The right end of a truck's control box must open for service. Sizes in mm: x from the box's centre line, forward from its rear face, up from its floor plate.
- Floor and roof plates are 217 apart. Their edges run along x 360, across a 120 x 120 corner cut with 62 radii at both ends, and along the front, 290 forward. The cover should finish flush with them.
- The fixed front panel ends at x 165.
- M4 screws enter the box's rear flange, whose outside is at x 358: 22 forward, 31 and 186 up.
- Turn signal lamp in the side: 22.3 hole, 77 forward, 185 up.
- Lock in the front: 19 barrel at x 190, 102 up. Its tongue catches behind the front panel.
- 150 a year.

One sheet can close front, corner and side together, so there is a single joint to the front panel and nothing to weld. The rear flange lies 2 mm inside the box's outline, which sets the thickness. I take DC01, laser-cut, since it bends without cracking and takes paint well.

Both bends have an inside radius of 60 mm. With the sheet's 2 mm that follows the 62 mm corners of floor and roof. Such a large radius is rolled, not folded.

The cover must go in and out between painted plates, so it is 216 mm high and has 0.5 mm of air above and below. Toward the front panel it leaves a seam of 1.5 mm, and it stops 1 mm short of the box's rear face. Two 4.5 mm holes take the screws at the rear, and the lock keeps the front edge from coming out. The lock's hole is 19.3 mm.

Nothing on the cover itself keeps that edge from going in: unbacked, it bends about 2.5 mm inward under a push of 10 N, as from a hand with the key. I therefore ask the designer of floor and roof for a lug on each, behind the sheet and welded along its rear: 15 mm wide, 10 mm high and 4 mm thick, at x 170 to 185 and with its face 287.5 forward. The sheet's inside lies 288 forward, which leaves 0.5 mm for paint and welding, so the cover still finishes flush and slides in from the side. Neither plate has its lug yet, and both must get them before the cover is made.

CAD program (CadQuery, mm):

```python
"""Right box cover, in the truck's coordinates: forward is -y, the box's rear face lies at y = -115 and the top of its floor plate at z = 1489."""

import math
import cadquery as cq


def cos(degrees):
    return math.cos(math.radians(degrees))


def tan(degrees):
    return math.tan(math.radians(degrees))


CLEAR = {3: 3.4, 4: 4.5, 5: 5.5, 6: 6.6, 8: 9, 10: 11, 12: 13.5, 16: 17.5}
PANEL_HOLE = 22.3
BOX_HALF, BOX_FRONT, BOX_BACK, BOX_CUT, BOX_R, BOX_Z, BOX_TOP = 360, -405, -115, 120, 60, 1485, 1710
BOX_T = 4
SKIN_T = 2
SEAM = 1.5
BOX_IN = (BOX_Z + BOX_T, BOX_TOP - BOX_T)
PANEL_END = 165
COVER_SCREW_Y, COVER_SCREWS = -137, (1520, 1675)
LOCK_X, LOCK_Z, LOCK_D = 190, 1591, 19
SIDE_DEVICE_Y = -192
SIDE_LAMP_Z = 1674


def box_end(inset, r):
    """The end of the control box as a solid block, inset from its outside, with the bends rounded to r."""
    end, back = PANEL_END + SEAM, BOX_BACK - 1
    x, y = BOX_HALF - inset, BOX_FRONT + inset
    cut = BOX_CUT - 2 * inset * tan(22.5) * cos(45)
    return (
        cq.Workplane("XY", origin=(0, 0, BOX_IN[0] + 0.5))
        .polyline([(end, y), (x - cut, y), (x, y + cut), (x, back), (end, back)])
        .close()
        .extrude(BOX_IN[1] - BOX_IN[0] - 1)
        .edges("|Z and (not <X) and (not >Y)")
        .fillet(r)
    )


def make_box_cover_right():
    """The sheet round one end of the control box, with its screws, lock and lamp."""
    cover = box_end(0, BOX_R + SKIN_T).cut(box_end(SKIN_T, BOX_R))
    side = cq.Workplane("YZ", origin=(BOX_HALF, 0, 0))
    front = cq.Workplane("XZ", origin=(0, BOX_FRONT, 0))
    screws = side.pushPoints([(COVER_SCREW_Y, z) for z in COVER_SCREWS]).circle(CLEAR[4] / 2).extrude(-5)
    lamp = side.center(SIDE_DEVICE_Y, SIDE_LAMP_Z).circle(PANEL_HOLE / 2).extrude(-5)
    lock = front.center(LOCK_X, LOCK_Z).circle(LOCK_D / 2 + 0.15).extrude(-5)
    return cover.cut(screws).cut(lamp).cut(lock)


result = make_box_cover_right()
```
